We need a piece that ties the top of a crane jib's track to its upright post.

The post is a 90 mm round steel tube. Take its axis and the top of the track's ridge as datums. The ridge is two 4 mm steel sheets on edge, back to back and together 8 mm wide, which start 88 mm from the axis and run outward. A vertical end plate from 80 to 88 mm ends level with the ridge. Lower down, 17 and 147 mm under the ridge's top, two plates already join the end plate to the post.

The load on the track tries to pull the ridge away from the post, with a moment of up to 3.1 kN m in the vertical plane. A tie bar passes overhead, more than 250 mm above the ridge. 200 a year, used indoors.

The moment becomes a pull between post and ridge, so a flat plate standing in the jib's plane does the job. It is laser-cut from 8 mm S235, the same width as the ridge, so it can be welded along both sides. It must be, as each weld catches only one of the two sheets.

The upright edge is 155 mm high. Its middle lies about 224 mm above the lower joint, which makes the pull at most 3.1e6 / 224 = 14 kN, or 11 MPa over the 8 x 155 mm section. The long weld matters more than the plate's strength.

The foot is 265 mm long. It bridges the 43 mm from the post to the ridge and then has 222 mm on the ridge itself. From 25 mm out, the top edge slopes down to a 12 mm nose, so the stiffness fades out along the track and doesn't stop at a step.

The part in build123d (millimetres):

```python
"""Root web, lying flat: x runs outward from the post's surface, 45 mm from its axis, and y upward from the ridge's top."""

import math
from build123d import *

ROOT_T = 8
WEB_LONG, WEB_HIGH = 265, 155


def outline(*corners, eye=None):
    """A polygon, counter-clockwise; a third number rounds that corner. With eye (x, y, r) it is closed by tangents to that circle."""
    points = [c[:2] for c in corners]
    if eye:
        turns = [math.atan2(y - eye[1], x - eye[0]) + way * math.acos(eye[2] / math.dist((x, y), eye[:2])) for (x, y), way in ((points[-1], 1), (points[0], -1))]
        points += [(eye[0] + eye[2] * math.cos(t), eye[1] + eye[2] * math.sin(t)) for t in turns]
    with BuildSketch() as sketch:
        Polygon(*points, align=None)
        if eye:
            with Locations(eye[:2]):
                Circle(eye[2])
        for x, y, radius in (c for c in corners if len(c) == 3):
            fillet(sketch.vertices().sort_by_distance((x, y, 0))[0], radius)
    return sketch.sketch


with BuildPart() as part:
    extrude(outline((0, 0), (WEB_LONG, 0), (WEB_LONG, 12), (25, WEB_HIGH), (0, WEB_HIGH)), ROOT_T)

result = part.part
```
